The ram of a blank feeder slides up and down on this plate, and its ball screw stands behind it. Measure across from the screw's middle line and up from the tail block's underside.

- Front: four size 20 guide blocks at ±56, heights 125 and 365. Steel body 44 × 50.5 mm, M5 threads on 32 × 36.
- Through the plate: the nut's bracket, 56 mm wide, sweeping heights 45 to 575.
- Behind: cheeks 15 mm thick at ±97.5 (M8 at heights 25, 170, 315, 460, 605; 6 mm dowels at 95, 535). Tail block at height 10 (M8 screws from behind at ±36, dowels ±20). Bearing block at height 615 (M10 threads ±22, dowels ±37).
- Left edge, seen from behind: a switch plate, M8 at heights 225 and 295.

An end stop loads it with 4.7 kN lengthwise. 12 a year.

Everything that keeps ram and screw parallel meets here, so the plate is milled from 6061-T6. It measures 220 × 630 × 20 mm and overlaps the cheeks by 5 mm on each side.

The nut's bracket needs a slot of 60 × 560 mm, with 2 mm beside it and 15 mm beyond each end of its sweep. The two bars left are 80 mm wide. Each is screwed to a cheek along its length, which stiffens it against the end stop's load.

The 20 mm thickness lets the guide blocks' M5 heads sink 8.5 mm from behind and the bearing block's M10 heads 10.5 mm from the front, and leaves 6 mm beside the M8 threads in the edge. Pockets 1 mm deep and 44.1 mm wide line up the guide blocks.

Each pair of dowels gets one round hole and one slot, so their spacing needn't be exact.

The model, in CadQuery:

```python
"""Lift plate."""

import cadquery as cq

TUBE_Z = 1240  # a level over the floor, from which the feeder's heights are counted
LIFT_GAUGE = 112
LIFT_BLOCK_Z, BLOCK_POCKET = (TUBE_Z + 810, TUBE_Z + 1050), 1
PLATE_T, LIFT_PLATE_W, LIFT_PLATE_Z = 20, 220, (TUBE_Z + 685, TUBE_Z + 1315)
LIFT_SLOT_W, LIFT_SLOT_Z = 60, (TUBE_Z + 715, TUBE_Z + 1275)
SCREW_L = 590
SCREW_Z = TUBE_Z + 1295
HEAD_T = 30
HEAD_FLOOR = 10
HEAD_SCREWS = 44
HEAD_DOWELS = 74
TAIL_T = 20
TAIL_SCREWS = 72
TAIL_DOWELS = 40
LIFT_SWITCH_Z = TUBE_Z + 945
SWITCH_PLATE_SCREWS = 70
CHEEK_GAUGE = 195
CHEEK_FRONT_SCREWS = tuple(TUBE_Z + z for z in (710, 855, 1000, 1145, 1290))
CHEEK_FRONT_DOWELS = (TUBE_Z + 780, TUBE_Z + 1220)
PITCH = {4: 0.7, 5: 0.8, 6: 1, 8: 1.25, 10: 1.5, 12: 1.75, 16: 2}
CLEAR = {4: 4.5, 5: 5.5, 6: 6.6, 8: 9, 10: 11, 12: 13.5, 16: 17.5}
SINK = {4: 8, 5: 10, 6: 11, 8: 15, 10: 18}
CORE = {4: 3.3, 5: 4.2, 6: 5, 8: 6.8, 10: 8.5, 12: 10.2, 16: 14}
LEAD_IN = 0.5
DOWEL_PLAY, DOWEL_RUN, DOWEL_DEEP = 0.02, 2, 11  # the slot for the second dowel of a pair: room across and along, and its depth
RAIL = {20: dict(block=(77.5, 44), steel=50.5, holes=(36, 32))}
HEAD_Z, TAIL_Z = SCREW_Z - HEAD_FLOOR, SCREW_Z - SCREW_L - TAIL_T


def grid(across, along, x=0, y=0):
    """The four corners of a hole pattern."""
    return [(x + i * across / 2, y + j * along / 2) for i in (-1, 1) for j in (-1, 1)]


def row(count, pitch, middle=0):
    return [middle + (k - (count - 1) / 2) * pitch for k in range(count)]


def top_face(plate):
    return plate.faces(">Z").workplane(origin=(0, 0, PLATE_T))


def dowel_slot(plate, x, y, angle, d=6):
    """It points at the pair's round hole, and takes up the scatter of their distance."""
    width = d + DOWEL_PLAY
    reach = DOWEL_RUN + d
    rim = cq.selectors.BoxSelector(
        (x - reach, y - reach, PLATE_T - 0.1), (x + reach, y + reach, PLATE_T + 0.1), boundingbox=True
    )
    return (
        top_face(plate)
        .pushPoints([(x, y)])
        .slot2D(DOWEL_RUN + width, width, angle)
        .cutBlind(-DOWEL_DEEP)
        .edges(rim)
        .chamfer(LEAD_IN)
    )


def panel(width, height, radius, thickness, x=0, y=0):
    return (
        cq.Workplane("XY")
        .center(x, y)
        .rect(width, height)
        .extrude(thickness)
        .edges("|Z")
        .fillet(radius)
    )


CHEEK_Y = row(2, CHEEK_GAUGE)
LIFT_BLOCK_AT = [(y, z) for y in row(2, LIFT_GAUGE) for z in LIFT_BLOCK_Z]
LIFT_BLOCK_HOLES = [p for y, z in LIFT_BLOCK_AT for p in grid(*RAIL[20]["holes"][::-1], y, z)]
HEAD_HOLES, HEAD_PINS = ([(y, HEAD_Z + HEAD_T / 2) for y in row(2, pitch)] for pitch in (HEAD_SCREWS, HEAD_DOWELS))
TAIL_HOLES, TAIL_PINS = ([(y, TAIL_Z + TAIL_T / 2) for y in row(2, pitch)] for pitch in (TAIL_SCREWS, TAIL_DOWELS))
CHEEK_PINS = [(y, z) for y in CHEEK_Y for z in CHEEK_FRONT_DOWELS]
PLATE_PINS = CHEEK_PINS + TAIL_PINS + HEAD_PINS  # in pairs: the first enters a hole of the lift plate, the second a slot
BLOCK_SINK = 8.5  # of the guide blocks' screws


def make_lift_plate():
    """z = 0 faces the ram, and its pockets take the guide blocks; the nut bracket reaches through the slot."""
    def on(points):
        return [(x, y - LIFT_PLATE_Z[0]) for x, y in points]

    low, top = LIFT_PLATE_Z
    plate = panel(LIFT_PLATE_W, top - low, 6, PLATE_T, y=(top - low) / 2)
    plate = plate.cut(
        panel(LIFT_SLOT_W, LIFT_SLOT_Z[1] - LIFT_SLOT_Z[0], 9, PLATE_T, y=sum(LIFT_SLOT_Z) / 2 - low)
    )

    r = 5.5
    for x, y in on(LIFT_BLOCK_AT):
        plate = plate.cut(panel(RAIL[20]["block"][1] + 0.1, RAIL[20]["steel"] + 2 * r, r, BLOCK_POCKET, x, y))

    plate = top_face(plate).pushPoints(on(LIFT_BLOCK_HOLES)).cboreHole(CLEAR[5], SINK[5], BLOCK_SINK)
    plate = top_face(plate).pushPoints(on(HEAD_HOLES)).hole(CLEAR[10])
    plate = plate.cut(cq.Workplane("XY").pushPoints(on(HEAD_HOLES)).circle(SINK[10] / 2).extrude(10 + 0.5))
    plate = top_face(plate).pushPoints(on(TAIL_HOLES)).hole(8)
    cheek_holes = [(y, z) for y in CHEEK_Y for z in CHEEK_FRONT_SCREWS]
    plate = top_face(plate).pushPoints(on(cheek_holes)).hole(CLEAR[8])

    # Fitting bores, with a lead-in.
    plate = top_face(plate).pushPoints(on(PLATE_PINS[::2])).cskHole(6, 6 + 2 * LEAD_IN, 90, depth=11)

    # Fitting slots, with a lead-in.
    for pins, angle in ((CHEEK_PINS, 90), (TAIL_PINS + HEAD_PINS, 0)):
        for x, y in on(pins[1::2]):
            plate = dowel_slot(plate, x, y, angle)

    # Blind threads; the tap drill goes three pitches further.
    side = cq.Workplane("YZ", origin=(-LIFT_PLATE_W / 2, 0, PLATE_T / 2))
    switch_holes = [(LIFT_SWITCH_Z + z - low, 0) for z in row(2, SWITCH_PLATE_SCREWS)]
    for d, depth in ((8, 18), (CORE[8], 18 + 3 * PITCH[8])):
        plate = plate.cut(side.pushPoints(switch_holes).circle(d / 2).extrude(depth))
    return plate


result = make_lift_plate()
```
